The upper frame of a pallet truck's body ties its sides together and carries the plastic cap. Datum: x centreline, y back from the bumper, z floor.

Neighbours:
- Side frames, inner faces x ±401; M6 screws from outside at y 205 and 425, z 1,020.
- Mast cross bar, top at z 1,041, with M8 threads at (±40, 520). A console stands on this frame and is screwed through it into them.
- Uprights from y 530. Cables come down in ducts at x ±173 to ±240, y 472 to 530.
- A handle trough, 128 wide with its back at y 146, passes through without touching.
- Four cap posts at (±365, 240) and (±365, 420), M6 from below. A palm's blow puts 200 N on one.
- Corner lamps, M3 at (±346.7, 99.7) and (±379.3, 132.3).

Technicians reach the electronics below from above. We build 300 trucks a year.

Access from above decides the shape: a flat ring round a window of 660 x 250 mm. It is laser cut and folded from 4 mm S235.

Its sides turn down 40 mm against the side frames and hold clinch nuts, so the outside screws need no spanner inside. The posts stand on the 71 mm strip between window and side. 200 N at 36 mm from the flange is 7.2 N m, and a 71 mm length of the strip takes that at 38 MPa.

The rear tongue lies on the cross bar, clamped under the console's feet by the same M8 screws. Two open slots beside it let the duct cables down. The trough's notch has 2.5 mm of gap, so the moving handle's knocks stay out of the frame. The lamps' M3 holes are tapped straight into the sheet, with eight turns.

The part in OpenSCAD (millimetres):

```openscad
// Top frame. x and y are the truck's; z 0 is the sheet's underside, 1,041 above the floor.

$fn = 96;
eps = 0.01;

FRAME_X = 401;
UPPER_Z = 1041;
UPPER_T = 4;
UPPER_TOP = UPPER_Z + UPPER_T;
MAST_IN = 175;
MAST_OUT = 240;
MAST_Y = 530;
SKIN_X = 409;
COVER_LEAN = 70;
COVER_REAR = 480;
CAP_POSTS = [[365, 240], [365, 420]];
LAMP_PITCH = 46;
LAMP_INSET = 46;
BODY_LAMP = [SKIN_X, COVER_LEAN];
DUCT_Y = 472;
CONSOLE_FOOT = [40, 520];
PIVOT = [0, 65, 545];
TILLER_LEAN = 4;
WELL_HALF = 60;
WELL_T = 4;
WELL_BACK = 42;
WELL_GAP = 2.5;
UPPER_SCREWS = [[205, 1020], [425, 1020]];
CLEAR_M6 = 6.6;
CLEAR_M8 = 9;
CLINCH_HOLE = 8.7;                           // for M6 self-clinching nuts

flat = FRAME_X - 2 * UPPER_T;
front_y = 84;
front_r = 30;
flange_z = -36;
flange_y = [180, 450];

// The children and their mirror images across the middle.
module both() {
    children();
    mirror([1, 0, 0]) children();
}

module pad(x0, x1, y0, y1, radius) {
    translate([x0 + radius, y0 + radius])
        offset(r = radius)
            square([x1 - x0 - 2 * radius, y1 - y0 - 2 * radius]);
}

module outline() {
    hull() both() {
        translate([flat - front_r, front_y + front_r]) circle(front_r);
        polygon([[0, COVER_REAR], [flat, COVER_REAR], [368, MAST_Y - 1], [0, MAST_Y - 1]]);
    }
}

module lamp_screws() {
    translate(BODY_LAMP) rotate(90)
        translate([LAMP_INSET, LAMP_INSET])
            for (a = [135, 315])
                rotate(a) translate([LAMP_PITCH / 2, 0]) circle(d = 3);
}

// The well's outline, cut out of the level plate.
module well_notch() {
    back = PIVOT[1] + (WELL_BACK + WELL_T) / cos(TILLER_LEAN)
         + (UPPER_TOP - PIVOT[2]) * tan(TILLER_LEAN);
    half = WELL_HALF + WELL_T + WELL_GAP;
    pad(-half, half, 0, back + WELL_GAP, 2 * WELL_T);
}

module plate() {
    linear_extrude(UPPER_T) difference() {
        outline();
        pad(-330, 330, 190, 440, 30);
        both() {
            pad(MAST_IN + 8, MAST_OUT - 10, DUCT_Y + 10, MAST_Y + 20, 12);
            lamp_screws();
            translate(CONSOLE_FOOT) circle(d = CLEAR_M8);
        }
        well_notch();
    }
}

// The folded side: its inside bend radius is the sheet's thickness.
module flange() {
    steps = 24;
    arc = [for (k = [0 : steps]) [cos(90 * k / steps), sin(90 * k / steps)]];
    bend = [flat, -UPPER_T];
    translate([0, flange_y[1], 0]) rotate([90, 0, 0])
        linear_extrude(flange_y[1] - flange_y[0])
            polygon([
                [FRAME_X, flange_z],
                for (p = arc) bend + 2 * UPPER_T * p,
                [360, UPPER_T],
                [360, 0],
                for (k = [steps : -1 : 0]) bend + UPPER_T * arc[k],
                [FRAME_X - UPPER_T, flange_z]
            ]);
}

difference() {
    union() {
        plate();
        both() flange();
    }
    both() for (p = CAP_POSTS)
        translate([p[0], p[1], -eps])
            cylinder(d = CLEAR_M6, h = UPPER_T + 2 * eps);
    for (p = UPPER_SCREWS)
        translate([0, p[0], p[1] - UPPER_Z]) rotate([90, 0, 90])
            cylinder(d = CLINCH_HOLE, h = 2 * FRAME_X + 2 * eps, center = true);
}
```
